- Turns a motor's push into the rocking of a child's leg in a gait trainer.
- Datum: hip axis, and the lever's face on the drive side.
- Joined for good round a 50 mm steel hub on the hip axis.
- At 92 mm from that axis it holds a drive pin with a 14 mm seat, pressed in and secured by a 4 × 28 cross pin.
- A coupling rod pushes and pulls the pin. Its middle plane is 12.6 mm from the datum face, and may float 3.3 mm either way.
- Design force: 1,000 N either way, square to the lever, reversing with every stride.
- Room behind the datum face: 16 mm.
- Dry, inside a closed box. 600 a year.

The pin's overhang decides the thickness. At 10 mm the force acts up to 20.9 mm from the plate's middle, a moment of 20.9 N m. Pressure in the seat is about 6 × 20,900 / (14 × 10²) + 1,000 / 140 = 97 MPa. A 6 mm plate would see about 237 MPa, which is past the yield of S235.

In its own plane the lever is lightly stressed. The outline tapers from a 32 mm radius at the hub to 15 mm at the pin. Even beside a 22 mm lightening hole, 40 N m over 3,077 mm³ gives only 13 MPa.

S235 plate is laser-cut and welds to the hub through a 50.4 mm bore, with 6.8 mm of metal left round it. Welding can shift the pin's place, so the 14 mm seat is reamed and the cross hole drilled afterwards. The cross hole runs in the middle of the thickness, with 3 mm on each side.

CAD program (CadQuery, mm):

```python
"""Hip lever. The origin lies on the hip axis in the middle of the thickness, 5 mm along y from the datum face; z runs toward the pin."""

from math import asin, cos, sin
import cadquery as cq

HIP_LEVER = 92
LEVER_T = 10
LEVER_NOSE = 15
STUD_SEAT = 14
STUD_DOWEL = 4
HUB_D = 50

hub_r = HUB_D / 2 + 7
tilt = asin((hub_r - LEVER_NOSE) / HIP_LEVER)
hub_x, hub_z = hub_r * cos(tilt), hub_r * sin(tilt)
nose_x, nose_z = LEVER_NOSE * cos(tilt), HIP_LEVER + LEVER_NOSE * sin(tilt)

lever = (
    cq.Workplane("XZ")
    .moveTo(hub_x, hub_z)
    .lineTo(nose_x, nose_z)
    .threePointArc((0, HIP_LEVER + LEVER_NOSE), (-nose_x, nose_z))
    .lineTo(-hub_x, hub_z)
    .threePointArc((0, -hub_r), (hub_x, hub_z))
    .close()
    .moveTo(0, 0).circle((HUB_D + 0.4) / 2)
    .moveTo(0, 52).circle(22 / 2)  # lightens it
    .moveTo(0, HIP_LEVER).circle(STUD_SEAT / 2)
    .extrude(LEVER_T / 2, both=True)
)
dowel = (
    cq.Workplane("YZ", origin=(0, 0, HIP_LEVER))
    .circle(STUD_DOWEL / 2)
    .extrude(2 * LEVER_NOSE, both=True)
)

result = lever.cut(dowel)
```
